In a hollow robot-arm joint this shaft joins a frameless motor to a 160:1 strain wave reducer, at up to 670 rpm and about 1.5 N m, inside a sealed drum. Taking the wave generator's front face as zero, it carries that generator (22 bore, 15 long, keyed 2 mm wide), the motor's rotor (33 bore, from 17 to 33), a ball bearing 20 × 32 × 7 from 35, a brake disc from 42 (18 bore with a flat 8 from the axis) and an encoder ring of 18 bore that ends at 59.5. A fixed wall round the generator's hub keeps the reducer's grease from the motor; its rim, 35 in bore, reaches back to 15.2. The shaft's front end turns on a bearing 12 × 18 × 4, from −6 to −2, which sits on a separate 12 mm cable tube that runs through the whole shaft at the joint's slow speed; 80 are needed a year.

A 12 mm tube must pass through and turn at its own speed, so the shaft is a sleeve with a 13 mm bore. Torque hardly matters: 1.5 N m in the weakest round section, 18 over 13, gives about 2 MPa. That allows 7075 in place of steel, which keeps the fast-turning mass low.

The diameters follow the parts pushed on from each end. The front is 22 for the wave generator, with a keyway and a groove for a retaining ring ahead of it. A 36 mm collar in the middle stops the rotor on one side, and a 28 mm step beside it stops the generator on the other. Then come 33 for the rotor, 20 for the rear bearing and 18 with one milled flat for the brake. The front bearing sits inside the shaft, in an 18 mm pocket that leaves 2 mm of wall, and fits into the room ahead of the generator. All seats are turned from the two ends.

The part in OpenSCAD (millimetres):

```openscad
// Large rotor shaft. z runs to the rear from the joint hub's face; the wave generator's front face, the brief's zero, lies at z = 48.

$fn = 96;
eps = 0.01;

// bearings: bore, outer diameter, width
pilot = [12, 18, 4];  // 6701
rear = [20, 32, 7];   // 6804

boss_screw = 6;
flex_z = 26;
flex_t = 4.5;
spline_z = 48;
wave_t = 15;
wave_bore = 22;
tube = 12;
rotor_bore = 33;
brake_t = 13;
brake_bore = 18;
wave_hub = 30;
stack = 16;

washer_end = flex_z + 2 * flex_t;
pilot_z = washer_end + boss_screw + 1;
stack_z = spline_z + wave_t + 2;
stack_end = stack_z + stack;
plate_z = stack_end + 6;
brake_z = plate_z + 4.5;
encoder_z = brake_z + brake_t;
ROTOR_PLAY = 0.1;

wave_end = spline_z + wave_t;
bearing = brake_z - 1.5 - rear[2];
end = encoder_z + 3;

function spot(corner) = [corner[0] / 2, corner[1]];
function toward(p, q, distance) = p + distance * (q - p) / norm(q - p);

// The half section of a turned piece, from corners [diameter, z] or [diameter, z, chamfer].
module section(corners) {
    n = len(corners);
    polygon([
        for (k = [0 : n - 1])
            let (c = corners[k], p = spot(c))
            each len(c) > 2
                ? [for (i = [n - 1, 1]) toward(p, spot(corners[(k + i) % n]), c[2])]
                : [p]
    ]);
}

module turn(corners) {
    rotate_extrude() section(corners);
}

// DIN 6885 keyway on +x for a square-ended key from z0 to z1.
module shaft_keyway(diameter, width, depth, z0, z1) {
    translate([diameter / 2 - depth, 0, 0])
        rotate([90, 0, 90])
            linear_extrude(diameter)
                hull()
                    for (z = [z0, z1])
                        translate([0, z]) circle(d = width);
}

groove = [
    [wave_bore, spline_z - 1.1],
    [wave_bore - 0.8, spline_z - 1.1],
    [wave_bore - 0.8, spline_z],
    [wave_bore, spline_z]
];

difference() {
    turn([
        [pilot[1], pilot_z, 0.3],
        [wave_bore, pilot_z, 0.4],
        each groove,
        [wave_bore, wave_end],
        [wave_hub - 2, wave_end],
        [wave_hub - 2, wave_end + 1],
        [rotor_bore + 3, wave_end + 1],
        [rotor_bore + 3, stack_z],
        [rotor_bore - 0.04, stack_z],
        [rotor_bore - 0.04, stack_end, 0.5],
        [rear[0] + 3, stack_end],
        [rear[0] + 3, bearing - ROTOR_PLAY],
        [rear[0], bearing - ROTOR_PLAY],
        [rear[0], bearing + rear[2], 0.3],
        [brake_bore - 0.04, bearing + rear[2]],
        [brake_bore - 0.04, end, 0.4],
        [tube + 1, end],
        [tube + 1, pilot_z + pilot[2] + 1],
        [pilot[1] - 1.6, pilot_z + pilot[2] + 1],
        [pilot[1] - 1.6, pilot_z + pilot[2]],
        [pilot[1], pilot_z + pilot[2]]
    ]);

    shaft_keyway(wave_bore, 2, 1.2, spline_z + 1.5, spline_z + 9.5);

    // flat that drives the brake disc
    translate([brake_bore / 2 - 1, -brake_bore, bearing + rear[2]])
        cube([brake_bore, 2 * brake_bore, end - bearing - rear[2] + eps]);
}
```
